On top of a school robot's tower, this open case carries a small infrared receiver board that must see upward and to all sides. The tower's top is flat, with 3.6 mm holes at 6 mm pitch, among them those at x ±6, y ±12 from the board's centre; the board measures 21.3 × 31.3 × 1.6 mm, has one 2.4 mm hole at its centre for a 2.2 mm tapping screw that reaches 4.9 mm below it, and is joined underneath at y −7.5 to three 1.2 mm wires lying side by side, which arrive from the front (−y). Children will tug at those wires, so the pull must not reach the solder; 20,000 are needed a year, for indoor use.

The board needs a clear view, so the case is a shallow tray in ABS, 24 × 34 mm and 6 mm high, and the board stands 0.8 mm above its rim. It lies on a ledge 0.8 mm wide, 5.2 mm up. That height gives the single screw a central boss to bite into, with a 1.7 mm pilot.

The same screw helps to guard the solder joints. The wires enter through a 4.4 mm notch in the front wall and cross a saddle that ends 1 mm below the board. As the screw pulls the board down, it squeezes the 1.2 mm wires by 0.2 mm. Alone, that stops only a light tug: soft PVC insulation, with a modulus of about 20 N/mm², presses back with 20 × 0.2/1.2 × 1.2 × 1.4 = 5.6 N per wire, so at a friction of 0.3 on both faces the three wires hold about 10 N, and a child can pull 50 N. So each of the three wires gets a tight knot of its own close behind the saddle, tied before the wire is soldered, with enough slack from there to the solder that the knot meets the saddle first. A knot is at least two wires thick, or 2.4 mm, so it can't pass the 1 mm gap; at about three wires, or 3.6 mm, it still fits into the 4 mm between floor and board. Side by side, the three knots take about 10.8 mm of the 20 mm between the side walls, and the 6.4 mm from saddle to solder leaves room for the slack. The price is 60,000 knots a year, tied by hand.

Four studs under the floor, at ±6 and ±12 mm, push into the tower's holes. They are rounded squares of 3.69 mm over the corners, so the case goes on and off by hand. The floor is 1.2 mm thick, and the walls are 2 mm up to the ledge and 1.2 mm above it. Everything draws straight up or down, so a two-plate mould parted at the floor does it.

CAD program (CadQuery, mm):

```python
"""Receiver case."""

import math
import cadquery as cq

PITCH = 6
HOLE = 3.6
CRUSH = 0.09
STUD_D, STUD_FLATS, STUD_L, LEAD_IN = HOLE + CRUSH, 3.2, 2.9, 0.3
DRAFT = 0.6
PLAY = 0.1  # by which the screw boss's radius grows toward its foot
PILOT = 1.7
COUNTERBORE = 4.6
WIRE_D, PINCH = 1.2, 0.2  # the leads, and how far a case squeezes them where they leave
RECEIVER_W, RECEIVER_L, RECEIVER_H, RECEIVER_WALL, RECEIVER_NOTCH = 24, 34, 6, 1.2, 4.4
RECEIVER_LEDGE = 5.2
RECEIVER_SCREW = (0, 0)
SADDLE_W, SADDLE_T = 7, 1.4  # the board squeezes the lead onto it, and a knot in each wire stops behind it


def patch(x0, x1, y0, y1, radius=0):
    """A rectangular sketch between two corners."""
    sketch = cq.Sketch().push([((x0 + x1) / 2, (y0 + y1) / 2)]).rect(abs(x1 - x0), abs(y1 - y0)).reset()
    if radius:
        sketch = sketch.vertices().fillet(radius).reset()
    return sketch


def studs():
    """The four studs along -z with their lead-ins; their roots reach 0.2 into the floor."""
    # A rounded square, whose corners bed into a hole as crush ribs.
    radius = (STUD_FLATS * math.sqrt(2) - STUD_D) / (2 * math.sqrt(2) - 2)
    return (
        cq.Workplane("XY", origin=(0, 0, 0.2))
        .rarray(2 * PITCH, 4 * PITCH, 2, 2)
        .rect(STUD_FLATS, STUD_FLATS)
        .extrude(-(STUD_L + 0.2))
        .edges("|Z")
        .fillet(radius)
        .faces("<Z")
        .edges()
        .chamfer(LEAD_IN)
    )


x, y = RECEIVER_W / 2, RECEIVER_L / 2
part = cq.Workplane("XY").placeSketch(patch(-x, x, -y, y, 0.6)).extrude(RECEIVER_H, taper=DRAFT)
for inset, z in ((RECEIVER_WALL, RECEIVER_LEDGE), (RECEIVER_WALL + 0.8, RECEIVER_WALL)):
    part = part.cut(
        cq.Workplane("XY", origin=(0, 0, z))
        .placeSketch(patch(inset - x, x - inset, inset - y, y - inset, 0.5))
        .extrude(RECEIVER_H, taper=-DRAFT)
    )

floor = cq.Workplane("XY", origin=(0, 0, RECEIVER_WALL))
notch = floor.placeSketch(patch(-RECEIVER_NOTCH / 2, RECEIVER_NOTCH / 2, -y - 1, 3 - y)).extrude(
    RECEIVER_H, taper=-DRAFT
)
saddle = floor.placeSketch(
    patch(-SADDLE_W / 2, SADDLE_W / 2, RECEIVER_WALL + 0.5 - y, RECEIVER_WALL + 0.5 + SADDLE_T - y)
).extrude(RECEIVER_LEDGE - WIRE_D + PINCH - RECEIVER_WALL, taper=DRAFT)
boss = cq.Workplane(
    obj=cq.Solid.makeCone(COUNTERBORE / 2 + PLAY, COUNTERBORE / 2, RECEIVER_LEDGE, pnt=cq.Vector(*RECEIVER_SCREW))
)
pilot = cq.Workplane("XY").pushPoints([RECEIVER_SCREW]).circle(PILOT / 2).extrude(RECEIVER_H, both=True)

result = part.cut(notch).union(saddle).union(boss).cut(pilot).union(studs())
```
